- The tilting head of an underwater thruster: it carries the propeller shaft's bearing and is held by four lugs.
- Heights are from the face that rests on the lugs.
- Shaft: 12 mm, on the plate's axis, 1,000 rpm. A 14.5 mm collar on it, from 6.6 to 7.8 mm, carries the bearing.
- Bearing: double-row, 12 × 21 × 7 mm, starting at 7.8 mm; it takes 50 N along the shaft, either way.
- Water on both faces, at 20 m depth in the sea. Two shaft seals, 12 × 22 × 6 mm, keep it from the bearing.
- Lugs: four, at 16 mm from the axis, 90° apart, each with an M6 screw from below. Two meet the plate with a 10 mm wide eye, two are 17 mm ball joints under a 10 mm spacer; each eye and spacer has a 7.97 × 1.5 mm spigot.
- Lugs, screws and shaft are stainless steel. The slides that carry the lugs insulate the head from the vehicle's anodes.
- The propeller's drive starts at 26 mm.
- Ten a year.

Stacking the parts along the shaft gives the height: a 6 mm seal, a 1.8 mm lip, the 7 mm bearing with 0.1 mm over it, a 1.1 mm circlip groove and the second 6 mm seal make 22 mm, under the 26 available. The lip backs both the lower seal and the bearing, and its 18.5 mm bore clears the shaft's collar. The circlip likewise serves the bearing and the upper seal. The upper seal's seat is 22 mm, so the 21 mm bearing passes through it.

The plate is made of stainless steel 316 and weighs about 173 g. Bare 6061-T6 would weigh 58 g, but wouldn't last: in sea water, joined to stainless lugs and screws and with no anode to protect it, the aluminium would corrode, at its threads and seal seats too. Even 316 can pit in narrow gaps where sea water stands, as at the seals and spigots; a rinse with fresh water after each use limits this. The M6 screws go in with thread lock, which also helps to keep stainless threads from seizing. Bearing seat, upper seal seat and groove are cut in one chucking, so they run true to each other. A 43 mm outside diameter just covers the lugs' eyes and spacers, which reach 21 mm from the axis; the ball joints reach 24.5 mm, but lie clear below the plate. Shallow 8 mm pilots take the spigots of eyes and spacers, so the M6 screws only clamp the eyes; at the ball joints they also centre the balls, which have no spigot. Their threads are 13 mm deep.

The part in build123d (millimetres):

```python
"""Moving plate, of stainless steel 316."""

from math import cos, radians, sin
from build123d import *

CORE = {2.5: 2.05, 3: 2.5, 4: 3.3, 5: 4.2, 6: 5}
LEAD_IN = 0.3
HEAD_D, HEAD_Z, HEAD_H, HEAD_EDGE = 43, 66.5, 22, 0.6
EYE_R = 16
PILOT_D = 8
PILOT_DEPTH = 1.8
HEAD_THREAD = 13
HEAD_BEARING_D = 21
HEAD_BEARING_W = 7
HEAD_LIP = 1.8
HEAD_LIP_D = 18.5
HEAD_CLIP = (23, 1.1)  # groove to DIN 472
END_PLAY = 0.2
SEAL_D = 22
SEAL_W = 6


def polar(r, angle):
    return r * cos(radians(angle)), r * sin(radians(angle))


def circle_of(d, count, start=0):
    return [polar(d / 2, start + k * 360 / count) for k in range(count)]


def spin(points, mode=Mode.ADD):
    """Revolves an outline of (radius, z) about Z."""
    with BuildSketch(Plane.XZ, mode=Mode.PRIVATE) as half:
        with BuildLine():
            Polyline(*points, close=True)
        make_face()
    revolve(half.sketch, Axis.Z, mode=mode)


def under(z=0):
    """The underside at height z, as a place to drill from."""
    return Location((0, 0, z), (180, 0, 0))


def from_below(points, z=0):
    return Locations(*[Pos(x, y) * under(z) for x, y in points])


HEAD_LOW = HEAD_Z + SEAL_W + HEAD_LIP  # underside of the bearing; these three heights start HEAD_Z below the plate, the part itself at its lower face
HEAD_HIGH = HEAD_LOW + HEAD_BEARING_W
HEAD_CLIP_Z = HEAD_HIGH + END_PLAY - 0.1


def head_outside():
    r = HEAD_D / 2
    return [(r - HEAD_EDGE, 0), (r, HEAD_EDGE), (r, HEAD_H - HEAD_EDGE), (r - HEAD_EDGE, HEAD_H)]


def head_inside():
    """The circlip lies between the bearing and the upper seal, and backs both."""
    r, seal, lip, clip = HEAD_BEARING_D / 2, SEAL_D / 2, HEAD_LOW - HEAD_Z, HEAD_CLIP_Z - HEAD_Z
    return [(HEAD_LIP_D / 2, lip), (r, lip), (r, clip - LEAD_IN), (r + LEAD_IN, clip), (HEAD_CLIP[0] / 2, clip), (HEAD_CLIP[0] / 2, clip + HEAD_CLIP[1]),
            (seal, clip + HEAD_CLIP[1]), (seal, HEAD_H - LEAD_IN), (seal + LEAD_IN, HEAD_H)]


def low_seal_seat():
    r = SEAL_D / 2
    return [(r + LEAD_IN, 0), (r, LEAD_IN), (r, SEAL_W), (HEAD_LIP_D / 2, SEAL_W)]


EYE_HOLES = circle_of(2 * EYE_R, 4)

with BuildPart() as head:
    spin(head_outside() + (low_seal_seat() + head_inside())[::-1])
    with from_below(EYE_HOLES):
        Hole(PILOT_D / 2, PILOT_DEPTH)
        Hole(6 / 2, HEAD_THREAD)
        Hole(CORE[6] / 2)

result = head.part
```
